- One of two walls joining a valve flange to its air cylinder and carrying a roller rail.
- Datum: the flange's face and the centre line. The plate's inner face is 65 mm off that line.
- Flange: M6 threads 92 mm off the line, ±23.5 mm high. A 6 mm dowel between them stands out 8 mm.
- Rail: 161 x 53 x 15 mm, inside. M4 screws 22.2 mm off centre height: on edge A at 9, 39, 75 and 128 mm, on edge B at 9, 60, 94 and 128. Dowels, 6 mm, at 21.25 mm: A at 28, B at 71.
- Cylinder: posts from 136 to 162 mm, outer faces 75 mm off the line. M5 threads at 141.5 and 155 mm, ±21 mm high.
- Moving 20 mm clips at centre height; axle ends reach 67.5 mm.
- Covers: 27 mm above and below centre, lapping 7 mm, M3 screws at 48 and 110 mm.
- Height limit: ±30 mm.
- Peak: 6.1 kN toward A at 20 mm, 4.5 kN toward B at 80 mm.

The two roller loads leave a moment at the flange of 4.5 x 80 - 6.1 x 20 = 238 N·m. The plate takes it on edge, 60 mm high and 20 mm thick, so 6061 is strong enough and saves weight. I mill it and anodise it.

The inside is full of rail, so the foot stands outward: 15 mm thick, reaching 14 mm beyond the plate. Its 6.6 mm holes are 47 mm apart. One screw, 53.5 mm from the foot's far edge, then sees about 4.4 kN, which makes this the joint to watch. A slip-fit hole on the dowel sets the plate's height.

Inside, the rail's dowels press into reamed holes and its screws get threads 11 mm deep. A channel 22 mm wide and 6.5 mm deep clears the clips and axle ends.

At the rear the plate thins to 10 mm to lap over the posts, with counterbores for the M5 heads. Ledges 7 mm wide and 3 mm deep along both edges sink the covers and their screws inside the height limit.

The part in FreeCAD (millimetres):

```python
"""Side plate. Its inner face lies on y = 0, and its foot stands out toward -y."""

import FreeCAD as App
import Part
from FreeCAD import Vector

HEIGHT = 60
PITCH = {2.5: 0.45, 3: 0.5, 4: 0.7, 5: 0.8, 6: 1, 8: 1.25, 9.73: 0.907}
CLEAR = {2.5: 2.7, 3: 3.4, 4: 4.5, 5: 5.5, 6: 6.6, 8: 9}
PRESS, SLIP = 0.02, 0.02  # a dowel's hole is so much smaller or larger
BOLT_Z = 23.5
PLATE_L, PLATE_T, PLATE_Y = 162, 20, 65
FOOT_T = 15
FOOT_W = 14
FOOT_SCREW_Y = 92
NECK_SCREW_X, NECK_SCREW_Z, NECK_BORE, NECK_SINK = (141.5, 155), 21, 9.5, 5.5
LAP_X, LAP_DEPTH = 135.5, 10  # the cylinder's posts lie between plate and rail
CHANNEL_W, CHANNEL_DEPTH = 22, 6.5  # room for the clips and axle ends
FOOT_PIN_D, FOOT_PIN_L = 6, 16  # sets each plate's height on the flange
GUARD_Z = 27
GUARD_LAP = 7
GUARD_SCREW_X = (48, 110)
GUARD_TAP = 6.5
RAIL_SCREW_X = {1: (9, 39, 75, 128), -1: (9, 60, 94, 128)}
RAIL_ROW = 22.2
RAIL_TAP = 11
DOWEL_X = {1: 28, -1: 71}
DOWEL_ROW = 21.25
DOWEL_D = 6
DOWEL_DEPTH = 13.5
X, Y, Z = Vector(1, 0, 0), Vector(0, 1, 0), Vector(0, 0, 1)
SIDES = (-1, 1)
NECK_SCREWS = [(x, t * NECK_SCREW_Z) for x in NECK_SCREW_X for t in SIDES]


def rail_screws(up):
    """Edge A is 1 and edge B is -1 in the tables; up = -1 puts edge A at -z."""
    return [(x, up * t * RAIL_ROW) for t in SIDES for x in RAIL_SCREW_X[t]]


def dowels(up):
    return [(DOWEL_X[t], up * t * DOWEL_ROW) for t in SIDES]


def sunk(point, normal, d, depth):
    """A hole's tools go in at a point, against the face's outward normal."""
    return [Part.makeCylinder(d / 2, depth, point, normal * -1)]


def drilled(point, normal, d, depth):
    tip = Part.makeCone(d / 2, 0, 0.3 * d, point - normal * depth, normal * -1)
    return sunk(point, normal, d, depth) + [tip]


def core(size):
    """The tap drill for a thread."""
    return round(size - PITCH[size] + 0.001, 1 if size > 3 else 2)


def core_depth(size, depth):
    return depth + 1.6 * PITCH[size]


def tapped(point, normal, size, depth):
    return sunk(point, normal, size, depth) + drilled(
        point, normal, core(size), core_depth(size, depth)
    )


def reamed(point, normal, d, depth):
    """A blind seat for a dowel that goes in so deep."""
    return sunk(point, normal, d, depth + 0.5) + drilled(
        point, normal, round(d - 0.2, 1), depth + 1.1
    )


up = -1

plate = Part.makeBox(PLATE_L, PLATE_T, HEIGHT, Vector(0, -PLATE_T, -HEIGHT / 2))
foot = Part.makeBox(
    FOOT_T, PLATE_T + FOOT_W, HEIGHT, Vector(0, -PLATE_T - FOOT_W, -HEIGHT / 2)
)
plate = plate.fuse(foot).removeSplitter()

guard_h = HEIGHT - 2 * GUARD_Z
for t in SIDES:
    corner = Vector(0, -GUARD_LAP, t * HEIGHT / 2 - guard_h / 2)
    plate = plate.cut(Part.makeBox(PLATE_L, 2 * GUARD_LAP, guard_h, corner))
plate = plate.cut(
    Part.makeBox(PLATE_L, 2 * LAP_DEPTH, HEIGHT, Vector(LAP_X, -LAP_DEPTH, -HEIGHT / 2))
)
plate = plate.cut(
    Part.makeBox(
        PLATE_L, 2 * CHANNEL_DEPTH, CHANNEL_W, Vector(0, -CHANNEL_DEPTH, -CHANNEL_W / 2)
    )
)

holes = []
for t in SIDES:
    for x in GUARD_SCREW_X:
        holes += tapped(Vector(x, -GUARD_LAP / 2, t * GUARD_Z), Z * t, 3, GUARD_TAP)
for t in SIDES:
    point = Vector(FOOT_T, PLATE_Y - FOOT_SCREW_Y, t * BOLT_Z)
    holes += sunk(point, X, CLEAR[6], FOOT_T)
holes += reamed(
    Vector(0, PLATE_Y - FOOT_SCREW_Y, 0), X * -1, FOOT_PIN_D + SLIP, FOOT_PIN_L / 2
)
for x, z in NECK_SCREWS:
    point = Vector(x, -PLATE_T, z)
    holes += sunk(point, Y * -1, CLEAR[5], PLATE_T)
    holes += sunk(point, Y * -1, NECK_BORE, NECK_SINK)
for x, z in rail_screws(up):
    holes += tapped(Vector(x, 0, z), Y, 4, RAIL_TAP)
for x, z in dowels(up):
    holes += reamed(Vector(x, 0, z), Y, DOWEL_D - PRESS, DOWEL_DEPTH)
for hole in holes:
    plate = plate.cut(hole)

result = plate.removeSplitter()
Part.show(result)
```
